A humanoid's shoulder has two crossing axes. This cover wraps the second joint, the one that swings the arm out sideways, and the foot of the bracket that carries it. Make 100 a year, for left and right shoulders.

Datum: where the axes cross; x outward, y backward, z up.
- Joint housing: along y, 70 mm across at the front, from y = -26 to its cap at 62.7.
- Bracket foot: x = -47 to -40, z = ±25, from y = -26 to a round end of 25 mm radius. M3 threads in its top and bottom edges at x = -43, y = -12.
- A bundle of leads, 4 mm thick, runs at x = -36, z = 0 from the foot back to y = 57, then in to the joint.
- The cover turns with the bracket about x. The chest's flank is at x = -41, with a round opening of 43 mm radius. The chest's shells go on after this cover. Inside the opening, a fixed plate faces the foot at x = -48.
- The arm's top turns about y, 45 mm from the axis.

It is seen and touched, but carries nothing.

A smooth drum that also houses a foot and a cable duct would need a costly mould with slides. For 100 a year it is sintered from PA12, smoothed and painted.

The drum is 75 mm across with a 2.2 mm wall. That leaves 0.3 mm round the housing, and 7.5 mm to the arm's top as it swings. It is closed behind at y = 66.7 and open in front, so it slides on from the back over the finished joint.

Toward the chest it grows a rounded box round the bracket's foot. The box's corners lie 39.6 mm from the turning axis, inside the 43 mm opening. A low ridge along the inboard side makes an 8 mm wide channel for the leads. It ends at x = -40.3, just clear of the chest's flank.

Two countersunk M3 screws go into the foot from above and below. The box's inboard face lies at x = -47, flush with the foot. Set back by 0.5 mm, it would leave their countersinks a rim of only 0.14 mm, too thin to sinter. Flush, the rim is 0.64 mm and thickens at once, and 1 mm stays free to the fixed plate. Top and bottom are alike, so the same piece, turned over, fits the other shoulder.

CAD program (FreeCAD, mm):

```python
"""Shoulder drum."""

import FreeCAD as App
import Part
from FreeCAD import Vector

SHOULDER_X = 176
PITCH_X = 121
ROLL_Y = -26
DRUM_R = 37.5
FOOT_HALF = 25
FOOT_T = 7
CLEAR = {2: 2.4, 2.5: 2.9, 3: 3.4, 4: 4.5, 5: 5.5, 6: 6.6}
HEADS = {"Cap": {2: (3.8, 2), 2.5: (4.5, 2.5), 3: (5.5, 3), 4: (7, 4), 5: (8.5, 5), 6: (10, 6)},
         "Countersunk": {2: (4.48, 1.24), 3: (6.72, 1.86), 4: (8.96, 2.48)}}


def joint_cap(roller, m, cup, spline_w, spline_screw, stack, ends, brake_h):
    """A joint module lies along z: the housing's front face is z = 0, the output is below it, the cap above."""
    z_back = roller[2] - 2  # the crossed roller bearing stands 2 proud, as the link's pilot
    z_cup = z_back + 1.5
    z_seat = z_cup + cup
    z_plate = z_seat + spline_w
    z_heads = z_plate + 2 + HEADS[spline_screw][m][1]
    z_stack = z_heads + 1.5 + ends
    z_shield = z_stack + stack + ends + 1
    z_end = z_shield + 4
    z_board = z_end + brake_h + 2.5
    return z_board + 8.8


SHOULDER_NOSE = 8
SHOULDER_CAP = joint_cap(roller=(30, 55, 10), m=3, cup=21.4, spline_w=6.5, spline_screw="Cap",
                         stack=10, ends=4.5, brake_h=9.5)
Y, Z = Vector(0, 1, 0), Vector(0, 0, 1)


def can(radius, y0, y1, r):
    """A cylinder along y, its far rim rounded."""
    solid = Part.makeCylinder(radius, y1 - y0, Vector(0, y0, 0), Y)
    rim = [e for e in solid.Edges if abs(e.CenterOfMass.y - y1) < 1e-6]
    return solid.makeFillet(r, rim)


def arch(radius, y0, x0, x1):
    """A block along x, square at y0 and round about the x axis at its other end."""
    a, b = Vector(x0, y0, radius), Vector(x0, 0, radius)
    c, d = Vector(x0, 0, -radius), Vector(x0, y0, -radius)
    wire = Part.Wire([Part.makeLine(a, b),
                      Part.Arc(b, Vector(x0, radius, 0), c).toShape(),
                      Part.makeLine(c, d),
                      Part.makeLine(d, a)])
    return Part.Face(wire).extrude(Vector(x1 - x0, 0, 0))


def bar(x0, x1, y0, y1, half, r):
    """A box with its edges along x rounded."""
    box = Part.makeBox(x1 - x0, y1 - y0, 2 * half, Vector(x0, y0, -half))
    return box.makeFillet(r, [e for e in box.Edges if e.BoundBox.XLength > (x1 - x0) / 2])


def countersunk(point, out, m, depth):
    head = HEADS["Countersunk"][m][0] / 2
    hole = Part.makeCylinder(CLEAR[m] / 2, depth, point, -out)
    cone = Part.makeCone(head, CLEAR[m] / 2, head - CLEAR[m] / 2, point, -out)
    return hole.fuse(cone)


FOOT_X = PITCH_X + SHOULDER_NOSE - SHOULDER_X


def drum_screws():
    return [(Vector(FOOT_X + FOOT_T / 2 + 0.5, -12, s * (FOOT_HALF + 5)), Z * s) for s in (-1, 1)]


back, r, x = ROLL_Y + SHOULDER_CAP + 4, DRUM_R, -DRUM_R

drum = can(r, ROLL_Y + 0.2, back, 6)
block = Part.makeBox(-10 - (x + 0.5), FOOT_HALF + 2 - (ROLL_Y + 0.2), 2 * (FOOT_HALF + 5),
                     Vector(x + 0.5, ROLL_Y + 0.2, -FOOT_HALF - 5))
drum = drum.fuse(block).removeSplitter()
drum = drum.fuse(arch(FOOT_HALF + 5, ROLL_Y + 0.2, FOOT_X, x + 1)).removeSplitter()  # flush with the foot, for the rim beside the countersinks
drum = drum.fuse(bar(x - 2.8, x + 6, 0, back - 4, 6, 3)).removeSplitter()

drum = drum.cut(can(r - 2.2, ROLL_Y, back - 2.2, 4))
drum = drum.cut(arch(FOOT_HALF + 0.1, ROLL_Y, FOOT_X - 1, -20))
drum = drum.cut(bar(x - 1.3, -20, 0, back - 6, 4, 1.5))  # cable way
for point, out in drum_screws():
    drum = drum.cut(countersunk(point, out, 3, 6))

result = drum.removeSplitter()
Part.show(result)
```
